The video antenna of a quadcopter folds about a joint at the tail. This part is the joint's fixed half and closes the body there. Datum: centre line, between two standoffs, on the arms' top face; x aft.

- Standoffs 5 mm across at (0, ±17) hold the deck 20 mm above the arms. The plates end at x = 4.5.
- Pivot: M3 screw across the aircraft at x = 15, 20.6 mm up.
- The antenna's fork has two 20 mm discs, 5.4 mm apart at the narrowest. Between them it is solid from 6.8 mm out along the antenna and from 3 mm aft of the pivot.
- Travel: 10° forward of upright to level aft, stopped at both ends. Friction between: 0.2 N m.
- A coaxial lead with a 4.4 mm plug envelope passes on the centre line, 5.5 mm up. The 1.4 mm lead then hangs under the pivot.
- Side covers begin at y = ±22.4. Each has its moulding gate on that end, 1.8 mm wide at x = 1.6, just under the deck; the gate's stub may stand out toward this part.
- Dry outdoor use, 20,000 a year.

Deck and arms can hold this block by squeezing it, which saves screws. It is moulded in PA6-GF30 as a 44 mm wide channel, open toward the body, with a 1.9 mm web and 2.2 mm flanges near the middle, which the draft thins to 1.4 and 1.7 mm at the ends. Holes of 5.2 mm pass the standoffs. Pads round them are 20.08 mm apart over their faces, so the 20 mm gap grips them.

A lug 5.4 mm thick reaches back to the pivot, and the fork's discs are clamped on its sides for friction. The web is thicker behind the lug, where the antenna's load enters.

The lug's rim has a 6.5 mm radius where the fork's solid part, 6.8 mm out, must sweep past. A step up to 9.7 mm stops it forward. A horn under the lug stops it aft; it stands to one side, so the lead on the centre line stays free.

A 4.4 mm hole in the web passes the plug.

The part in CadQuery (millimetres):

```python
"""Tail block. The brief's datum lies at (86, 0, 15) here; x runs aft and z up."""

import math
import cadquery as cq

FRONT, REAR, RIGHT, LEFT = -1, 1, 1, -1
ADAPTER_T = 4
BOTTOM_T = 3
ARM_T = 6
STANDOFF_L = 20
Z_CARGO = 2
Z_BOTTOM = Z_CARGO + ADAPTER_T
Z_FLOOR = Z_BOTTOM + BOTTOM_T
Z_ARM = Z_FLOOR + ARM_T
Z_CEILING = Z_ARM + STANDOFF_L
M3_HOLE = 3.2
SNUG = 0.1
STANDOFF_D = 5


def both(points):
    """Each point on the right and on the left."""
    return [(p[0], side * p[1]) for p in points for side in (RIGHT, LEFT)]


TAIL = 90.5
TAIL_POST = (86, 17)
GATE_X = {FRONT: -108, REAR: 87.6}
GATE_W = 1.8
GATE_ROOM = 0.5
TAIL_HALF, TAIL_PAD, TAIL_SQUEEZE = 22, (7.4, 8), 0.08  # the deck squeezes the tail block between two pairs of pads
PIVOT, PIVOT_LEAN, PIVOT_RANGE = (101, 35.6), 30, (-40, 60)
DISC_R, KNUCKLE_HALF, LUG_HALF, LUG_R, BRIDGE, BRIDGE_FRONT = 10, 8, 2.7, 6.5, 6.8, 3
HORN_Y = 1.2
COAX_Z = 20.5
COAX_HOLE = 4.4  # passes a straight MMCX plug

SIDE = "XZ"  # seen from the left: x, z and depth toward -y


def channel(d):
    """The channel's outline with its edges moved inward by d."""
    front, web = TAIL - 8.3 + d, TAIL - 1.9 + d
    return [
        (TAIL - d, Z_ARM + d),
        (TAIL - d, Z_CEILING - d),
        (front, Z_CEILING - d),
        (front, Z_CEILING - 2.2 + d),
        (web, Z_CEILING - 2.2 + d),
        (web, Z_ARM + 2.2 - d),
        (front, Z_ARM + 2.2 - d),
        (front, Z_ARM + d),
    ]


def drafted(depth, angle):
    """The channel from the horn's plane, narrowing by that angle over the depth."""
    return (
        cq.Workplane(SIDE, origin=(0, HORN_Y, 0))
        .polyline(channel(0)).close()
        .workplane(offset=depth)
        .polyline(channel(abs(depth) * math.tan(math.radians(angle)))).close()
        .loft(ruled=True)
    )


def about_pivot(o, s, joint):
    """A point of the antenna's fork, o aft of its axis and s along the antenna, as (x, z) at that joint angle; at 0 the antenna leans 30° aft."""
    a = math.radians(PIVOT_LEAN + joint)
    return PIVOT[0] + o * math.cos(a) + s * math.sin(a), PIVOT[1] - o * math.sin(a) + s * math.cos(a)


def tail_pins():
    """The standoffs' holes and the hole for the coaxial lead."""
    posts = (
        cq.Workplane("XY", origin=(0, 0, Z_ARM - 1))
        .pushPoints(both([TAIL_POST]))
        .circle(STANDOFF_D / 2 + SNUG)
        .extrude(60)
    )
    coax = cq.Workplane("YZ", origin=(TAIL + 1, 0, COAX_Z)).circle(COAX_HOLE / 2).extrude(-40)
    return posts, coax


def make_tail_block():
    x, z = PIVOT
    posts, coax = tail_pins()
    block = drafted(TAIL_HALF + HORN_Y, 0.6).union(drafted(HORN_Y - TAIL_HALF, 0.6))

    # the web thickens behind the lug
    web = (
        cq.Workplane("XY", origin=(0, 0, Z_ARM + 1))
        .polyline([(TAIL - 1, -13), (TAIL - 1, 13), (TAIL - 2, 13), (TAIL - 4, HORN_Y), (TAIL - 2, -13)])
        .close()
        .extrude(Z_CEILING - Z_ARM - 2)
    )
    block = block.union(web)

    # room for the rear covers' gates
    gate_front, gate_rear = TAIL - 10, GATE_X[REAR] + GATE_W / 2
    gates = (
        cq.Workplane("XY", origin=(0, 0, Z_CEILING - 3))
        .pushPoints(both([((gate_front + gate_rear) / 2, TAIL_HALF + (1 - GATE_ROOM) / 2)]))
        .rect(gate_rear - gate_front, 1 + GATE_ROOM)
        .extrude(3)
    )
    block = block.cut(gates)

    pads = (
        cq.Workplane("XY")
        .pushPoints([
            (*p, level)
            for p in both([TAIL_POST])
            for level in (Z_ARM + 0.5 - TAIL_SQUEEZE / 2, Z_CEILING - 0.5 + TAIL_SQUEEZE / 2)
        ])
        .box(*TAIL_PAD, 1)
    )
    block = block.union(pads)

    # the lug, with the step that ends the fold forward
    step = [about_pivot(o, s, PIVOT_RANGE[0]) for o, s in ((-15, 15), (BRIDGE_FRONT, 15), (BRIDGE_FRONT, 0))]
    step += [(x, z - LUG_R), (x - 15, z - LUG_R)]
    neck = [
        (TAIL - 1, z - LUG_R - 2.5),
        (x - 3, z - LUG_R + 1),
        (x - 3, Z_CEILING - 0.3),
        (TAIL - 1, Z_CEILING - 0.3),
    ]
    profile = (
        cq.Sketch()
        .push([PIVOT]).circle(DISC_R - 0.3).reset()
        .polygon([*step, step[0]], mode="i")
        .push([PIVOT]).circle(LUG_R).reset()
        .polygon([*neck, neck[0]])
        .clean()
    )
    block = block.union(cq.Workplane(SIDE).placeSketch(profile).extrude(LUG_HALF, both=True))

    # ends the fold aft
    stop = (
        cq.Workplane(SIDE, origin=(0, HORN_Y, 0))
        .polyline([
            about_pivot(9.5, BRIDGE, PIVOT_RANGE[1]),
            about_pivot(5, BRIDGE, PIVOT_RANGE[1]),
            (x + 3, z - 3),
            (x - 2, z - 3),
            (x + 2, z - 9.5),
        ])
        .close()
        .extrude(HORN_Y - LUG_HALF)
    )
    block = block.union(stop)

    holes = (
        cq.Workplane(SIDE, origin=(x, 0, z))
        .circle(M3_HOLE / 2)
        .polarArray(4.4, 0, 360, 6).circle(0.9)  # cored
        .polarArray(7.4, 105, 35, 4, fill=False).circle(1)
        .extrude(KNUCKLE_HALF, both=True)
    )
    return block.cut(holes).cut(posts).cut(coax)


result = make_tail_block()
```
